A roof-hinged aircraft door hangs on a butt hinge whose leaves are 380 mm long, 36 mm wide and 4 mm thick. Each leaf lies on thin sheet, 0.91 mm on the roof and 1.52 mm on the door, and needs something solid behind that sheet to hold it. From the middle of the leaf, its 5.5 mm holes are at ±50 and ±160 mm on the centreline, and the screws go in from outside, where nobody can reach a nut. On the roof side two cross members stand 380 mm apart and join the ends of this piece; a 4.76 mm plate that carries the gas strut joins its back in the middle. On the door side, a rib and two box beams join the back; the beams lie either side of the rib, and their upper edges run along the line of the holes. Strut and door together load a hinge with about 0.6 kN. Two hinges per aircraft and 30 aircraft make 120 pieces a year.

Sheet of 0.91 mm holds barely one pitch of an M5 thread, so the threads go into a bar behind it. Flat stock of 38.1 × 9.525 mm backs the whole width of the leaf and needs only sawing to 380 mm, the distance between the roof members. It is 6061-T6, which welds to the frame parts behind it.

Four M5 holes are drilled and tapped right through in a jig. On the door, a weld along the beams' upper edges would run into them, so it is laid in stitches that stay 15 mm clear of each hole, and the threads are chased with a tap afterwards. An M5 × 12 screw reaches 12 − 4 − 1.52 = 6.5 mm into the bar on the door and 7.1 mm on the roof, at least 1.3 diameters. Shared evenly, 0.6 kN is 150 N a screw, so there is plenty left for prying and for a gust on the open door. The bar is symmetrical, and the same piece serves roof and door, left and right.

The model, in FreeCAD:

```python
"""Hinge bar."""

import FreeCAD as App
import Part
from FreeCAD import Vector

HINGE_L = 380
HINGE_BOLTS = (-160, -50, 50, 160)
HINGE_BAR = (38.1, 9.525)
TAP = 5

bar = Part.makeBox(HINGE_BAR[0], HINGE_L, HINGE_BAR[1], Vector(-HINGE_BAR[0] / 2, -HINGE_L / 2, -HINGE_BAR[1]))
holes = [Part.makeCylinder(TAP / 2, HINGE_BAR[1] + 2, Vector(0, y, -HINGE_BAR[1] - 1)) for y in HINGE_BOLTS]

result = bar.cut(holes)
Part.show(result)
```
